This circuit board runs a drone's two leg servos and stands on 8 mm spacers over the hub's lower deck. From a datum on the deck, x to the right and the nose toward -y, the deck has M2.5 holes at (-2, 17.5), (14.5, -17.5) and (-22, 2); a 5 mm post rises at (-10.4, 16.2), and a power socket, 15.5 mm wide and 8.2 high, has the middle of its rear edge at (-21.5, -10.7) and runs from there toward the nose, 22.5 degrees to the left. Two servo plugs, 7.8 mm wide with three pins at 2.54 mm, come from the right, and a latched three-pin power plug at 3 mm pitch comes from the nose; 200 boards are needed a year.

The post and the socket shape this board. It is 1.6 mm FR4, 36 mm long and 28 mm wide at the right, where nothing stands in the way. Left of x = -4 it narrows to 24 mm. At full width its edge would meet the post, and its front corner would lie over the socket, which is 0.2 mm taller than the spacers. Narrowed, it clears the post by 1.7 mm and the socket by about 0.6 mm.

The three screws lie outside this outline, so each gets a rounded ear, 7 mm across, with a 2.7 mm hole. That leaves the board's middle free for parts.

Both servo ports are at the right edge, 9 mm apart, which leaves 1.2 mm between the plugs. The socket for the latched plug gets three 1.02 mm holes in a row along the nose edge, with a 3 mm hole for its peg, so pulling the plug doesn't load the solder alone.

The part in FreeCAD (millimetres):

```python
"""Controller board. x and y run from the datum on the deck; z = 0 is the board's underside, 8 mm above the deck."""

import math
import FreeCAD as App
import Part
from FreeCAD import Vector

PIN_PITCH = 2.54
PIN_HOLE = 1
CONTROLLER_L = 36
CONTROLLER_W = 28
CONTROLLER_T = 1.6
CONTROLLER_NARROW, CONTROLLER_STEP_X = 24, -4  # the board narrows between a standoff and a power socket
CONTROLLER_EARS, CONTROLLER_EAR_D, CONTROLLER_HOLE = ((-2, 17.5, 90), (14.5, -17.5, -90), (-22, 2, 180)), 7, 2.7  # x, y and heading; it is screwed down on three spacers
PORTS, INPUT_PORT = {"left": (13, -4.5, 0), "right": (13, 4.5, 0)}, (4, -6.3, -90)  # x, y and heading on the controller
FIT_PITCH = 3
FIT_HOLE = 1.02
FIT_PEG_X = 4.32
FIT_PEG_HOLE = 3


def polar(radius, angle, origin=(0, 0)):
    return origin[0] + radius * math.cos(math.radians(angle)), origin[1] + radius * math.sin(math.radians(angle))


def round_corners(solid, radius, where):
    upright = [e for e in solid.Edges if e.BoundBox.ZLength > CONTROLLER_T / 2]
    return solid.makeFillet(radius, [e for e in upright if where(e.CenterOfMass)])


def pin_row(x, y, angle, count=3, pitch=PIN_PITCH):
    """The pins of a header whose row lies square to the heading."""
    return [polar((n - (count - 1) / 2) * pitch, angle + 90, (x, y)) for n in range(count)]


def ear(x, y, angle):
    """A tab with a round end about x, y that reaches back into the board."""
    radius = CONTROLLER_EAR_D / 2
    left, tip, right = [polar(radius, angle + turn, (x, y)) for turn in (90, 0, -90)]
    back_left, back_right = [polar(-CONTROLLER_EAR_D, angle, p) for p in (left, right)]
    left, tip, right, back_left, back_right = [Vector(*p, 0) for p in (left, tip, right, back_left, back_right)]
    wire = Part.Wire([
        Part.Arc(left, tip, right).toShape(),
        Part.LineSegment(right, back_right).toShape(),
        Part.LineSegment(back_right, back_left).toShape(),
        Part.LineSegment(back_left, left).toShape(),
    ])
    return Part.Face(wire).extrude(Vector(0, 0, CONTROLLER_T))


def controller_outline():
    slope = (CONTROLLER_W - CONTROLLER_NARROW) / 2
    side = [(-CONTROLLER_L / 2, CONTROLLER_NARROW / 2), (CONTROLLER_STEP_X - slope, CONTROLLER_NARROW / 2), (CONTROLLER_STEP_X, CONTROLLER_W / 2), (CONTROLLER_L / 2, CONTROLLER_W / 2)]
    points = [Vector(x, -y, 0) for x, y in side] + [Vector(x, y, 0) for x, y in reversed(side)]
    outline = Part.Face(Part.makePolygon(points + points[:1])).extrude(Vector(0, 0, CONTROLLER_T))
    outline = round_corners(outline, 1.5, lambda v: v.x < -CONTROLLER_L / 4 or v.y > 0 and v.x > 0)
    return outline.fuse([ear(*e) for e in CONTROLLER_EARS]).removeSplitter()


def hole(point, diameter):
    return Part.makeCylinder(diameter / 2, CONTROLLER_T + 2, Vector(point[0], point[1], -1))


board = controller_outline()
holes = [hole(pin, PIN_HOLE) for port in PORTS.values() for pin in pin_row(*port)]
holes += [hole(pin, FIT_HOLE) for pin in pin_row(*INPUT_PORT, pitch=FIT_PITCH)]
holes.append(hole(polar(FIT_PEG_X, INPUT_PORT[2], INPUT_PORT), FIT_PEG_HOLE))
holes += [hole(e, CONTROLLER_HOLE) for e in CONTROLLER_EARS]

result = board.cut(holes)
Part.show(result)
```
